Please design the seat for a battery module in a mobile robot. Each robot has two modules, so we need 300 seats a year.

The module is a box 268 mm across the robot, 182 mm along it and 154 mm high, and weighs 12.5 kg. It stands on a flat steel plate. Two M6 rods rise from that plate, 139 mm either side of the module's middle, to a clamp across its top; they pass through the seat. Sockets on the module's two short sides begin 22 mm above its base and must stay free.

The seat has to keep the module from creeping along the robot when it brakes at 1 m/s² on a 7% ramp. In that direction it may reach 97 mm from the module's middle. The module is lifted in and out from above. The place is dry.

Braking on the ramp pushes the module with only 12.5 × (1 + 0.69) = 21 N, so thin sheet is enough: 2 mm DC01, zinc plated, laser-cut and bent twice.

The tray is a shallow channel, 296 mm long across the robot, with both long edges turned up to 24 mm. These edges stop creep along the robot and leave the short sides open for the sockets. The inside is 186 mm wide, which gives the module 2 mm at each side when it is lowered in. The inner bend radius is also 2 mm, so the module's square lower edge stands clear of the bend when it is centred.

Two 6.6 mm holes, 278 mm apart, drop over the rods. The rods locate the tray, and the clamp holds it down with the module, so it needs no screws of its own.

The model, in CadQuery:

```python
"""Battery tray."""

import cadquery as cq

BATTERY = (268, 182, 154)
BATTERY_TRAY_T = 2
CLAMP_X, CLAMP = 139, (296, 36, 6)
CLEAR = {3: 3.4, 4: 4.5, 5: 5.5, 6: 6.6, 8: 9, 12: 13.5}

y, t = BATTERY[1] / 2 + 3, BATTERY_TRAY_T

inside = (
    cq.Workplane("XY", origin=(0, 0, t))
    .box(CLAMP[0], 2 * y - t, 24 - t, centered=(True, True, False))
    .faces("<Z").edges("|X").fillet(t)
)
tray = (
    cq.Workplane("XY")
    .box(CLAMP[0], 2 * y + t, 24, centered=(True, True, False))
    .faces("<Z").edges("|X").fillet(2 * t)
    .cut(inside)
    .copyWorkplane(cq.Workplane("XY", origin=(0, 0, t)))
    .rarray(2 * CLAMP_X, 1, 2, 1)
    .hole(CLEAR[6])
)

result = tray
```
